- Middle link of a walking robot's leg, between a lift servo that rides in it and the knee. Four are needed a year.
- Datum: lift axis at x 0, running along y. The knee axis is parallel, at x 98.
- The lift servo's case is 38.3 mm across y and 25 mm high, and ends at x 38.5. Each face has four M2 threads on a 16.7 mm circle about x 25, and tail corners stepped back 6 × 6 mm, 2.5 mm deep.
- The hip's fork holds the lift servo's horns. Its cheeks, 47.3 mm apart and 24 mm high, end in a 12 mm radius about the lift axis. The thigh must clear them from 45° below level to 75° above.
- The knee servo's two 21 mm horns face outward at y ±23.5, with the same thread circle. Its case corners sweep 16.4 mm round the knee.
- The shin folds down to 130° from straight; its top is 44.6 mm wide and 25 mm deep.
- M2 × 6 pan-head screws, with heads 4 mm wide, hold both forks. The horns are 4 mm thick, and the case's threads 5 mm deep.
- Either servo can stall at 1.4 N m.
- A lead with a 13 × 4.2 mm plug must pass from below the thigh to the knee.

The thigh grips a case at one end and horns at the other, so it gets a narrow fork and a wide one with an open waist between. It is printed lying in carbon-fibre-filled PLA, so the layers run along the bending load.

The narrow fork has 3 mm cheeks, 0.15 mm off the case, with keys in the stepped corners that stop and align the servo. The wide fork has 3.55 mm cheeks with half rings that centre the horns.

Between them two 3 mm sides narrow to 17 mm high, tied by an X of 3.5 mm braces. At stall one side alone would see 1,400 / (3 × 17² / 6) = 9.7 MPa, so the waist can be this light.

The knee wall starts 25 mm before the axis. Its inner rib ends 17.5 mm from the knee, 1.1 mm clear of the turning case. A 15 × 6 mm slot passes the lead with its plug on. The wall's underside is bevelled for the fully folded shin, with 1 mm to spare.

The model, in CadQuery:

```python
"""Side thigh."""

import math
import cadquery as cq

SERVO_LENGTH = 51
SERVO_WIDTH = 25
SERVO_HEIGHT = 38.3
SERVO_NOSE = SERVO_WIDTH / 2
SERVO_TAIL = SERVO_LENGTH - SERVO_NOSE
SERVO_FACE = SERVO_HEIGHT / 2
TAIL_PATTERN = 25
PATTERN_R = 8.35  # Lynxmotion SES pattern: four holes on a 16.7 circle
CORNER_STEP = 6
HORN_D = 21
HORN_FACE = 23.5
LINK_R = 12
FORK_PLAY = 0.15  # a side; the cheeks spring in as their screws are tightened
FORK_IN, FORK_OUT = HORN_FACE + FORK_PLAY, 27.2
CLAMP_IN, CLAMP_OUT = SERVO_FACE + FORK_PLAY, 22.3
ACCESS_D = 7
SCREW_BORE = 4.4
SCREW_FIT = 2.1  # drilled in a jig, so that the screws of a fork carry its torque as pins
CRADLE_PLAY, CRADLE_HEIGHT = 0.1, 1.2
KEY_PLAY, KEY_WIDTH, KEY_HEIGHT, KEY_LEAD = 0.15, 3.5, 2.2, 1.2
HORN_SEAT, CASE_SEAT = 25.8, 21.1  # under the screws' heads; the tips end inside the horns, clear of the case they turn over
LEAD_IN = 0.6
WALL = 4
RIB = 4
KNEE_RIB = 3.5
GUSSET = 4
SIDE_THIGH = 98
TAIL_WALL, KNEE_WALL = SERVO_TAIL + 1, 25
WAIST, BRACE, FOLD_GAP = 8.5, 3.5, 1
CABLE_SLOT, CABLE_SLOT_Z = (15, 6), 1  # passes the knee lead with its plug on
KNEE_RANGE = (20, 130)


def pattern_holes(x, side, face, seat):
    """The cutter for one cheek: an access hole and four counterbored screw holes."""
    plane = cq.Plane(origin=(x, side * face, 0), xDir=(1, 0, 0), normal=(0, side, 0))
    holes = (
        cq.Workplane(plane)
        .circle(ACCESS_D / 2)
        .polarArray(PATTERN_R, 0, 360, 4)
        .circle(SCREW_FIT / 2)
        .extrude(-WALL)
    )
    bores = cq.Workplane(plane).polarArray(PATTERN_R, 0, 360, 4).circle(SCREW_BORE / 2).extrude(seat - face)
    return holes.union(bores)


def cheek(root, axis, half_width):
    """A cheek's outline, from its root to a round end about the axis, extruded to both sides."""
    tip = axis + math.copysign(LINK_R, axis - root)
    return (
        cq.Workplane("XZ")
        .moveTo(root, LINK_R)
        .lineTo(axis, LINK_R)
        .threePointArc((tip, 0), (axis, -LINK_R))
        .lineTo(root, -LINK_R)
        .close()
        .extrude(half_width, both=True)
    )


def fork_rib(root, way, depth):
    """The rib across a fork's root, with a gusset at each cheek."""
    half = [(root, FORK_IN), (root + way * (depth + GUSSET), FORK_IN), (root + way * depth, FORK_IN - GUSSET)]
    points = half + [(x, -y) for x, y in reversed(half)]
    return cq.Workplane("XY").polyline(points).close().extrude(RIB / 2, both=True)


def lead_in(tip, way, gap):
    """The wedge that opens a fork's mouth."""
    half = [(tip - way * 3 * LEAD_IN, gap), (tip + way * 3 * LEAD_IN, gap + 2 * LEAD_IN)]
    points = half + [(x, -y) for x, y in reversed(half)]
    return cq.Workplane("XY").polyline(points).close().extrude(LINK_R, both=True)


def cradles(length):
    """A half ring inside each cheek: it stops and centres the horn as the fork slides on"""
    open_side = cq.Workplane("XY").box(2 * LINK_R, 2 * FORK_IN + 2, 2 * LINK_R, centered=(False, True, True))
    return (
        cq.Workplane("XZ", origin=(length, CRADLE_HEIGHT - FORK_IN, 0))
        .circle(LINK_R - CRADLE_PLAY)
        .circle(HORN_D / 2 + CRADLE_PLAY)
        .extrude(CRADLE_HEIGHT)
        .cut(open_side.translate((length - LEAD_IN, 0, 0)))
        .mirror("XZ", union=True)
    )


def tail_keys(end):
    """Keys on both cheeks that stand in the lowered corners of a servo's tail, and stop and clock it as it slides in"""
    x, y = SERVO_TAIL - CORNER_STEP + KEY_PLAY, SERVO_NOSE - CORNER_STEP + KEY_PLAY
    points = [(x + KEY_LEAD, y), (end, y), (end, y + KEY_WIDTH), (x, y + KEY_WIDTH), (x, y + KEY_LEAD)]
    return (
        cq.Workplane("XZ", origin=(0, KEY_HEIGHT - CLAMP_IN, 0))
        .polyline(points)
        .close()
        .extrude(KEY_HEIGHT)
        .mirror("XY", union=True)
        .mirror("XZ", union=True)
    )


def thigh(length):
    """Lift axis at the origin, knee axis at x = length: a narrow fork on the servo's tail, a braced waist, a wide fork."""
    bay_start, bay_end = TAIL_WALL + WALL, length - KNEE_WALL
    bay, root = bay_end - bay_start, bay_end + WALL

    link = cheek(bay_end, TAIL_PATTERN, CLAMP_OUT).cut(cheek(TAIL_WALL, TAIL_PATTERN, CLAMP_IN))

    windows = cq.Workplane("XY").box(bay, 2 * CLAMP_IN, 2 * LINK_R)
    brace = cq.Workplane("XY").box(2 * bay, BRACE, 4 * LINK_R)
    angle = math.degrees(math.atan2(2 * CLAMP_IN - 2, bay))
    for side in (-1, 1):
        windows = windows.cut(brace.rotate((0, 0, 0), (0, 0, 1), side * angle))
    windows = windows.edges("|Z").fillet(0.5)
    link = link.cut(windows.translate((bay_start + bay / 2, 0, 0)))

    waist = (
        cq.Workplane("XZ")
        .polyline([(bay_start, LINK_R), (bay_start + bay / 4, WAIST), (bay_end - bay / 5, WAIST), (bay_end, LINK_R)])
        .close()
        .extrude(CLAMP_OUT, both=True)
    )
    link = link.cut(waist).cut(waist.mirror("XY"))

    link = link.union(cheek(bay_end, length, FORK_OUT)).cut(cheek(root, length, FORK_IN))
    link = link.union(fork_rib(root, 1, KNEE_RIB))

    cable_slot = (
        cq.Workplane("YZ", origin=(bay_start + 1, 0, CABLE_SLOT_Z))
        .rect(*CABLE_SLOT)
        .extrude(length - bay_start)
        .edges("|X")
        .fillet(1.5)
    )
    link = link.cut(cable_slot)

    # Bevel under the knee wall, for the fully folded shin
    folded = (
        cq.Workplane("XY")
        .box(SERVO_LENGTH, 2 * (CLAMP_OUT + FOLD_GAP), SERVO_WIDTH + 2 * FOLD_GAP)
        .translate((TAIL_PATTERN, 0, 0))
        .rotate((0, 0, 0), (0, 1, 0), KNEE_RANGE[1])
        .translate((length, 0, 0))
    )
    link = link.cut(folded)

    link = link.union(tail_keys(TAIL_WALL)).union(cradles(length))
    link = link.cut(lead_in(TAIL_PATTERN - LINK_R, -1, CLAMP_IN))
    link = link.cut(lead_in(length + LINK_R, 1, FORK_IN))
    for side in (-1, 1):
        link = link.cut(pattern_holes(TAIL_PATTERN, side, CLAMP_OUT, CASE_SEAT))
        link = link.cut(pattern_holes(length, side, FORK_OUT, HORN_SEAT))
    return link


result = thigh(SIDE_THIGH)
```
